Pilots see the outside world in a mirror that faces a curved screen, lit from behind by projectors. You design the screen's middle panel.

Its outer face is part of a sphere of 1,800 mm radius; zero is the sphere's centre, looking forward. Two side panels on the same sphere meet it on upright planes 1,150 mm either side, and the joints must almost vanish.

An aluminium frame has level rings 653 mm above and below zero. On it are ten fixing points, at 19.6 degrees up and down and at 0, 16 and 32 degrees either side. Each has an M6 screw, square to the sphere, in a rubber bush of 20 mm diameter.

The temperature may change by 15 K. The platform heaves with 0.8 g on top of gravity. Ten a year.

The panel has to pass and spread light and curve both ways, so I vacuum form it from 8 mm acrylic, then trim it and drill it in a jig. The sheet is drawn up to 577 mm deep, which stretches its area by about 19%: 8 mm becomes 6.7 mm on average, where 6 mm would leave only 5 mm of the 6 mm drawn. It thins most in the middle, to about 5.6 mm, and at the two middle holes about 6 mm is left, so I gauge the first panel there. A hollow mould keeps the outer face true. The inside is faced back to 6 mm in a strip 80 mm wide, from 25 mm short of each hole out to the nearer edge, for the bush and the frame's 60 mm wide bracket behind it.

It is 1,300 mm high, which leaves 3 mm to each ring. The sides are cut along the two upright planes, so the side panels butt flat against it and can be cemented and polished.

Ten 20 mm holes take the rubber bushes. Acrylic grows more than the aluminium frame: over 1,250 mm from the middle to the edge, 15 K makes about 0.9 mm of difference, which the rubber gives way to. Tight screws would load the holes instead.

The panel weighs about 24 kg at the 6 mm drawn, and about 27 kg at 6.7 mm. At 1.8 g the heavier one puts 48 N on each fixing.

The model, in CadQuery:

```python
"""Screen middle."""

import math

import cadquery as cq

DOME_R = 3370
SCREEN_R = 1800
SCREEN_H = 1300
SCREEN_T = 6
SCREEN_HALF = 1150
SCREEN_FIX_LATITUDE = 19.6
SCREEN_FIX_AZIMUTHS = range(-96, 97, 16)
SCREEN_BUSH_D = 20


def turned(axis, angle):
    return cq.Location((0, 0, 0), axis, angle)


def screen_fixings(radius):
    """About the sphere's centre: the upper row of screws, then the lower. Z points out, and X away from the screen's edge."""
    return [
        turned((0, 0, 1), a)
        * turned((1, 0, 0), turn)
        * turned((0, 1, 0), 90 - SCREEN_FIX_LATITUDE)
        * cq.Location((0, 0, radius))
        for turn in (0, 180)
        for a in SCREEN_FIX_AZIMUTHS
    ]


inner_r = SCREEN_R - SCREEN_T
half_h = SCREEN_H / 2
outer_x = math.sqrt(SCREEN_R**2 - half_h**2)
inner_x = math.sqrt(inner_r**2 - half_h**2)

panel = (
    cq.Workplane(cq.Plane(origin=(0, 0, 0), xDir=(0, -1, 0), normal=(-1, 0, 0)))
    .moveTo(inner_x, -half_h)
    .lineTo(outer_x, -half_h)
    .threePointArc((SCREEN_R, 0), (outer_x, half_h))
    .lineTo(inner_x, half_h)
    .threePointArc((inner_r, 0), (inner_x, -half_h))
    .close()
    .revolve(180, (0, 0, 0), (0, 1, 0))
)

panel = panel.intersect(
    cq.Workplane("XY").box(DOME_R, 2 * SCREEN_HALF, 2 * SCREEN_H, centered=(False, True, True))
)

bushes = (
    cq.Workplane("XY")
    .pushPoints(screen_fixings(SCREEN_R))
    .cylinder(4 * SCREEN_T, SCREEN_BUSH_D / 2)
)

result = panel.cut(bushes)
```
